This upright joins the floor ring of a bicycle basket to two hoops above it. All three are 6 mm rod of 6061-T4. From the floor ring's centre line, the middle hoop's centre lies 46.5 mm out and 90 mm up, and the rim's 46.5 mm out and 182 mm up; the rib passes inside the middle hoop and ends under the rim. Floor boards overhang the floor ring's centre line by up to 4.5 mm, from 3 mm above it upward. When the full basket is carried, a rib takes up to 20 N along its height, or 30 N in overload. The welded frame is not heat-treated. Yearly need: 360,000.

The rib has to get out from under the floor boards before it climbs. It leaves the ring level, stays straight until 7.7 mm out, past the boards' edge, and turns up at a knee 17 mm out. From there it leans 14.5 degrees, which brings its outer face exactly against the middle hoop. A gentle 100 mm bend then sets it upright, so its end meets the rim squarely from below.

Rod of 6061-T4, 6 mm thick, matches the hoops for welding. The ends are 43.5 mm apart sideways, so 30 N gives at most 30 x 43.5 / 21.2 = 62 MPa, against a yield of 110 MPa.

At 360,000 a year the shape must run off a wire bender without handling: two bends in one plane and plain cut ends. The knee's radius is 12 mm, two rod diameters, which this alloy should take without cracking; trial bends must show it.

CAD program (FreeCAD, mm):

```python
"""Rib, drawn upside down: the floor ring's centre line is at x = 0, z = 0, x points outward, and the rim lies at the bottom."""

import FreeCAD as App
import Part
from FreeCAD import Vector
from math import cos, radians, sin, tan

WIRE = 6
MIDDLE_DROP = 90
RIM_DROP = 182
RIB_KNEE = 17
RIB_KNEE_R = 12
RIB_BELLY_R = 100
RIB_LEAN = 14.5


def flare(lean):
    """How far outside the base ring a wall ring lies on a rib of that lean."""
    return RIB_KNEE + MIDDLE_DROP * tan(radians(lean)) + WIRE / cos(radians(lean))


def rib_path(lean):
    belly = (flare(lean) - RIB_KNEE) / tan(radians(lean))
    dx, dz = sin(radians(lean)), -cos(radians(lean))
    # distance from each corner to the ends of its arc
    knee_t = RIB_KNEE_R * tan(radians(90 - lean) / 2)
    belly_t = RIB_BELLY_R * tan(radians(lean) / 2)

    start = Vector(WIRE / 2, 0, 0)
    knee_start = Vector(RIB_KNEE - knee_t, 0, 0)
    knee_end = Vector(RIB_KNEE + knee_t * dx, 0, knee_t * dz)
    belly_start = Vector(flare(lean) - belly_t * dx, 0, -belly - belly_t * dz)
    belly_end = Vector(flare(lean), 0, -belly - belly_t)
    end = Vector(flare(lean), 0, WIRE / 2 - RIM_DROP)

    # halfway point of each arc, from its centre
    knee_half = radians(90 - lean) / 2
    knee_mid = knee_start + Vector(sin(knee_half), 0, cos(knee_half) - 1) * RIB_KNEE_R
    belly_half = radians(lean) / 2
    belly_mid = belly_end + Vector(cos(belly_half) - 1, 0, sin(belly_half)) * RIB_BELLY_R

    return Part.Wire([
        Part.LineSegment(start, knee_start).toShape(),
        Part.Arc(knee_start, knee_mid, knee_end).toShape(),
        Part.LineSegment(knee_end, belly_start).toShape(),
        Part.Arc(belly_start, belly_mid, belly_end).toShape(),
        Part.LineSegment(belly_end, end).toShape(),
    ])


path = rib_path(RIB_LEAN)
d = WIRE

profile = Part.Wire([Part.makeCircle(d / 2, Vector(WIRE / 2, 0, 0), Vector(1, 0, 0))])
result = path.makePipeShell([profile], True, False)
Part.show(result)
```
